Needed: the outer closure of a wheel bearing block on a small indoor robot. It keeps the bearing in and floor dust out.

Measure from the block's outer face, on the axle's axis.
- The block has a 40 mm bore. The bearing's outer ring, 40 mm in diameter, ends 2 mm below the face.
- Four 4.5 mm holes on a 52 mm circle run through the block to M4 threads behind it. The block's face is 64 mm across.
- The axle is 25 mm in diameter here, ground for a 25 × 35 × 7 lip seal.
- The wheel hub turns outside: a 32 mm neck starts 10 mm from the face, and a 76 mm flange 20.5 mm from it.

A sideways knock on the wheel pushes the bearing outward with up to 450 N. The block hangs 88 mm above a dusty floor. 300 a year.

One ring does three jobs: it holds the bearing, centres the seal and closes the block. All its working faces are round, so it is turned from 6061-T6. The spigot and the seal's seat are cut in one chucking, which keeps the lip true to the axle.

The spigot is 2 mm long and 39.98 mm in diameter. It slides into the 40 mm bore and just reaches the bearing ring. The 35 mm seal bore runs straight through the 10 mm total length, so the 7 mm seal fits with room to spare.

The flange is 62 mm across, just inside the block's edge, and 8 mm thick, which leaves 2 mm to the turning hub. Four 4.5 mm holes match the block. The 450 N knock puts about 112 N on each M4 screw, so strength doesn't set the thickness.

CAD program (FreeCAD, mm):

```python
"""Bearing cap."""

import math
import FreeCAD as App
import Part
from FreeCAD import Vector

Z = Vector(0, 0, 1)
CLEAR = {3: 3.4, 4: 4.5, 5: 5.5, 6: 6.6, 8: 9}
SLIP = 0.02  # play of a slide fit, taken off the shaft


def polar(r, degrees):
    return r * math.cos(math.radians(degrees)), r * math.sin(math.radians(degrees))


def circle_of(d, count, start=0):
    return [polar(d / 2, start + 360 * k / count) for k in range(count)]


CAP_BOLTS = circle_of(52, 4)
WHEEL_BEARING = (17, 40, 12)  # 6203
WHEEL_SEAL = (25, 35, 7)  # lip seal: shaft, bore and width
FLANGE_D = 62
FLANGE_T = 8
SPIGOT = 2


def broken(points):
    """Corners (u, v) or (u, v, chamfer) of a closed outline, with the chamfers cut."""
    out = []
    for before, (u, v, *size), after in zip([points[-1], *points], points, [*points[1:], points[0]]):
        for near in (before, after) if size else ():
            run = math.dist(near[:2], (u, v))
            out.append((u + (near[0] - u) * size[0] / run, v + (near[1] - v) * size[0] / run))
        out += [] if size else [(u, v)]
    return out


def contour(outside, inside):
    """Half section (r, z) of a turned piece from its outside and its bore, both as (diameter, z[, chamfer]) by rising z."""
    return broken([(d / 2, *rest) for d, *rest in (*outside, *inside[::-1])])


def turned(section):
    """A half section revolved about z."""
    points = [Vector(r, 0, z) for r, z in section]
    face = Part.Face(Part.makePolygon(points + points[:1]))
    return face.revolve(Vector(0, 0, 0), Z, 360)


CAP = contour([(WHEEL_BEARING[1] - SLIP, -SPIGOT, 0.4), (WHEEL_BEARING[1] - SLIP, 0), (FLANGE_D, 0, 0.5), (FLANGE_D, FLANGE_T, 0.8)], [(WHEEL_SEAL[1], -SPIGOT, 0.3), (WHEEL_SEAL[1], FLANGE_T, 0.6)])

cap = turned(CAP)
for x, y in CAP_BOLTS:
    cap = cap.cut(Part.makeCylinder(CLEAR[4] / 2, FLANGE_T, Vector(x, y, 0)))

result = cap
Part.show(result)
```
